The lid of a benchtop sputter coater hinges on this post behind the vacuum chamber, and a 4 mm high-voltage lead runs down inside it. Heights are from the roof's top: the lid's 4 mm pivot pin sits at 132 mm and must float 1.6 mm up and 0.8 mm down, in a fork 9.4 mm wide with a 0.7 mm sprung earthing washer on each side; the arm's tail sweeps 14.6 mm round the pivot and at 110° meets a 4 mm cross pin, 5.5 mm towards the chamber and 10.8 mm below the pivot, with up to 1,740 N, or 33 N m at the roof. The post stands on a 10 mm ring, passes 9.5 mm of roof and stay and a 0.8 mm earth tag to an M16 x 1.5 nut, takes the lead's M8 x 1 bush at the rear at 96 mm and a cable clamp of 14 mm bore at its foot; we build 200 a year.

The post has to carry a hinge and hide a live lead, so I make it a hollow bar: 20 mm ground 304, turned at its ends and then milled. An 8 mm tongue fills the fork between the washers. Its pivot hole is a slot 4.1 mm wide, so the lid can settle on its seal. The shoulders lie 16 mm below the pivot, because the tail needs 14.6 mm plus the 0.8 mm drop.

The stop pin presses its hole with 1,740/(4 × 8) = 54 MPa. The weak place is the M16 thread round the 11 mm bore. If it takes the whole moment, it sees 33,000/177 ≈ 190 MPa, close to 304's yield.

The lead's hole slopes down 20° inwards, so the lead turns through 70° instead of a right angle. A flat seat, 11 mm across, takes the bush's collar. Below the thread, a plain 14 mm nose carries the clamp.

The part in CadQuery (millimetres):

```python
"""Hinge post. The solid's z = 0 is its seat on the ring, 10 above the roof's top, and +x points to the chamber. Constants ending in _Z are heights above the bench, where the roof's top is at 182."""

from math import cos, radians, sin
import cadquery as cq

HEIGHT = 170
FOOT_H = 12
TOP_Z = FOOT_H + HEIGHT
POST_D = 20
POST_SHOULDER_Z = 298
POST_TOP_Z = 324
TONGUE_T = 8
POST_FOOT_T = 10
POST_Z = TOP_Z + POST_FOOT_T
POST_THREAD = 16
POST_SPIGOT = 30
POST_NOSE_D = 14
POST_NOSE_L = 8
POST_BORE = 11
POST_END = POST_SPIGOT + POST_NOSE_L
LEAD_HOLE_Z, LEAD_SLANT = 275, 70
BUSH_THREAD = 8
BUSH_SEAT = 9
BUSH_SEAT_D = 11
PIVOT_Z, PIVOT_D, STOP_D, STOP_REACH = 314, 4, 4, 12
PIVOT_SLOT, PIVOT_DOWN, PIVOT_UP, LID_OPEN = PIVOT_D + 0.1, 0.8, 1.6, 110
ARM_T = 8
TAIL_T = 3.5
EDGE = 0.5


def drum(d, z0, z1):
    return cq.Workplane("XY", origin=(0, 0, z0)).circle(d / 2).extrude(z1 - z0)


def stop_place():
    """From the pivot to the stop pin, which the tail of the open arm meets."""
    x, z, turn = -STOP_REACH, ARM_T / 2 - TAIL_T - STOP_D / 2, radians(LID_OPEN)
    return x * cos(turn) - z * sin(turn), x * sin(turn) + z * cos(turn)


def post_entry():
    """The seat of the lead's bush in the post."""
    slant = radians(LEAD_SLANT)
    plane = cq.Plane(origin=(0, 0, LEAD_HOLE_Z - POST_Z), xDir=(0, 1, 0), normal=(-sin(slant), 0, cos(slant)))
    return cq.Workplane(plane).workplane(offset=BUSH_SEAT)


top, pivot, knee = POST_TOP_Z - POST_Z, PIVOT_Z - POST_Z, LEAD_HOLE_Z - POST_Z

post = (
    drum(POST_D, 0, top).faces(">Z").edges().chamfer(1.2)
    .union(drum(POST_THREAD, -POST_SPIGOT, 0).faces("<Z").edges().chamfer(1.2))
    .union(drum(POST_NOSE_D, -POST_END, 0))  # carries the clamp of the lead
)

shoulders = (
    cq.Workplane("XY", origin=(0, 0, POST_SHOULDER_Z - POST_Z))
    .rarray(1, POST_D + TONGUE_T, 1, 2)
    .rect(POST_D, POST_D)
    .extrude(POST_TOP_Z - POST_SHOULDER_Z)
)
pins = (
    cq.Workplane("XZ", origin=(0, 0, pivot))
    .moveTo(0, (PIVOT_UP - PIVOT_DOWN) / 2)  # the lid finds its own seat, and the gaskets lift it when air is let in
    .slot2D(PIVOT_UP + PIVOT_DOWN + PIVOT_SLOT, PIVOT_SLOT, 90)
    .moveTo(*stop_place())
    .circle(STOP_D / 2)
    .extrude(POST_D, both=True)
)
post = post.cut(shoulders).cut(pins)

post = (
    post.cut(drum(POST_BORE, -POST_END, knee + BUSH_THREAD / 2))  # way of the lead
    .faces("<Z").edges(cq.selectors.RadiusNthSelector(0)).chamfer(EDGE)
    .cut(post_entry().circle(BUSH_THREAD / 2).extrude(-BUSH_SEAT))
    .cut(post_entry().circle(BUSH_SEAT_D / 2).extrude(POST_D))
)

result = post
```
